At each end of a motor's stator the coil heads lie in two rings, one inside the other, and different phases pass side by side. Something has to keep them apart.

Radii are from the motor's axis, heights from the core's end face. The inner ring reaches radius 68.0 at its widest, where a bundle 7 mm thick is centred at height 21.2. The outer ring begins at radius 69.2, and its top is at 26.1. The part goes in between winding the outer coils and the inner ones, and must follow heads that are never quite round. Lacing and varnish hold it afterwards.

There may be 170 V between the phases, and the heads reach 130 °C. Two per motor makes 4,000 a year.

Only 1.2 mm is free between the two rings of heads, so this is a thin, flexible strip: class F polyester, 0.25 thick. It is cut flat on a steel-rule die and curled round a drum.

It lies at radius 68, against the inner ring. The bundle that comes nearest spans heights 17.7 to 24.7. A strip 11 mm high, placed from 15.7 to 26.7, passes it by 2 mm on both sides and also covers the top of the outer ring.

I leave it open, not joined into a hoop. The strip is about 427 mm long and covers 359°, so its ends come within 1.2 mm of each other and can give as the coils are pressed into shape. That gap is to be placed between two coil groups.

The model, in CadQuery:

```python
"""Phase separator. A strip laid round the inner tier of heads; its ends meet between two of the groups.

The motor's axis is z, pointing away from the core; z = 0 is the strip's lower edge, 15.7 from the core's end face.
"""

import cadquery as cq

PAPER_T = 0.25
SEPARATOR_R = 68
SEPARATOR_H = 11
SEPARATOR_ARC = 359


strip = (
    cq.Workplane("XZ")
    .moveTo(SEPARATOR_R, 0)
    .rect(PAPER_T, SEPARATOR_H, centered=False)
    .revolve(SEPARATOR_ARC, (0, 0, 0), (0, 1, 0))
)

result = strip
```
